This is the middle of a compact air cylinder: the piston runs in it and a cap closes each end. Lengths are from one end face.

- Cap joint faces 31.5 mm apart.
- Piston of 50 mm nominal bore, working between 3.75 and 27.75 mm. Its seal measures 50.6 mm before it enters.
- Each cap has a spigot of 49.95 mm, 2.5 mm long, and an O-ring of 52 mm inside diameter that seals on the end face.
- Four M12 x 1 screws per end on a 50 x 50 mm square, each reaching 15.2 mm in.
- The outside continues the caps': 68 mm square, corners R10.5, a land 34 mm wide and 3 mm high on one side. The other three sides each have two switch slots, 14 mm apart, 5.5 mm at the mouth, 6.5 mm inside and 4.8 mm deep.
- Air at 10 bar; a magnet in the piston must trip switches in the slots.
- The saw holds no profile shorter than 34 mm.
- 5,000 a year.

The section is constant from end to end, slots included, so the barrel is a length of hollow extrusion in 6063-T6. Aluminium also lets the piston's magnet reach the switches. It is sawn at 34 mm, the shortest length the saw can hold, and faced to 31.5 mm. The bore is honed for the seal, and the piece is anodised.

The thinnest wall round the bore lies beside the screw holes, at the bore's widened mouth: 35.36 − 6 − 25.55 = 3.8 mm. At 10 bar the hoop stress is about 1 × 25.55 / 3.8 = 7 MPa, so pressure does not set the wall.

Each end of the bore opens over 1.5 mm at 20° to 51.1 mm. That takes in the 50.6 mm seal without cutting it, and still leaves a flat face under the 52 mm O-ring.

The four corner holes run right through and serve the screws of both ends. Two screws reach 30.4 mm together, so 1.1 mm stays free between their tips.

The part in CadQuery (millimetres):

```python
"""Barrel."""

import math
import cadquery as cq

BORE = 50
LENGTH = 60.5  # over both caps
CAP_T = 14.5
BARREL_L = LENGTH - 2 * CAP_T
WIDTH = 68
CORNER_R = 10.5
LAND_W, LAND_FOOT_W, LAND_H, LAND_R = 34, 35.6, 3, 0.6
EDGE = 0.3  # broken edges
SLOT_MOUTH, SLOT_W, SLOT_DEPTH, SLOT_LIP = 5.5, 6.5, 4.8, 1.3  # for slot-8 (T-slot) proximity switches
SLOT_PITCH, SLOT_R = 14, 0.4
SLOT_SIDES = (90, 180, 270)  # turned from the port side
BOLT_SQUARE = 50
BORE_LEAD, BORE_LEAD_ANGLE = 1.5, 20  # its mouth is 51.1 across, the piston seal in its groove 50.6
BORE_MOUTH = BORE + 2 * BORE_LEAD * math.tan(math.radians(BORE_LEAD_ANGLE))
SCREW_D = 12
PORT_FACE = WIDTH / 2 + LAND_H


def revolved(points):
    """A round piece about Z, from (diameter, z) corners."""
    return (
        cq.Workplane("XZ")
        .polyline([(d / 2, z) for d, z in points])
        .close()
        .revolve(360, (0, 0, 0), (0, 1, 0))
    )


def outline(length):
    """Rounded square with the port land toward +Y."""
    land = (
        cq.Workplane("XY")
        .polyline([(LAND_FOOT_W / 2, WIDTH / 2), (LAND_W / 2, PORT_FACE), (-LAND_W / 2, PORT_FACE), (-LAND_FOOT_W / 2, WIDTH / 2)])
        .close()
        .extrude(length)
    )
    return (
        cq.Workplane("XY")
        .rect(WIDTH, WIDTH)
        .extrude(length)
        .edges("|Z")
        .fillet(CORNER_R)
        .union(land)
        .edges("|Z")
        .filter(lambda e: abs(e.Center().x) < LAND_FOOT_W / 2 + EDGE and e.Center().y > 0)
        .fillet(LAND_R)
    )


def switch_slots(length):
    """Two undercut slots, as cut in each of three sides."""
    face = WIDTH / 2
    flank = [(SLOT_W / 2, face - SLOT_DEPTH), (SLOT_W / 2, face - SLOT_LIP - EDGE), (SLOT_MOUTH / 2, face - SLOT_LIP),
             (SLOT_MOUTH / 2, face - EDGE), (SLOT_MOUTH / 2 + 2 * EDGE, face + EDGE)]
    slot = (
        cq.Workplane("XY")
        .polyline(flank + [(-x, y) for x, y in reversed(flank)])
        .close()
        .extrude(length)
        .edges("|Z")
        .filter(lambda e: e.Center().y < face)
        .fillet(SLOT_R)
    )
    return slot.translate((-SLOT_PITCH / 2, 0, 0)).union(slot.translate((SLOT_PITCH / 2, 0, 0)))


def profile_slice(length):
    """A length of the extruded profile, its ends faced and their edges broken."""
    part = outline(length).faces("|Z").edges().chamfer(EDGE)
    slots = switch_slots(length)
    for side in SLOT_SIDES:
        part = part.cut(slots.rotate((0, 0, 0), (0, 0, 1), side))
    return part


bore = revolved([(0, 0), (BORE_MOUTH, 0), (BORE, BORE_LEAD), (BORE, BARREL_L - BORE_LEAD), (BORE_MOUTH, BARREL_L), (0, BARREL_L)])

result = (
    profile_slice(BARREL_L)
    .cut(bore)
    .faces(">Z")
    .workplane(origin=(0, 0, 0))
    .rarray(BOLT_SQUARE, BOLT_SQUARE, 2, 2)
    .hole(SCREW_D)
)
```
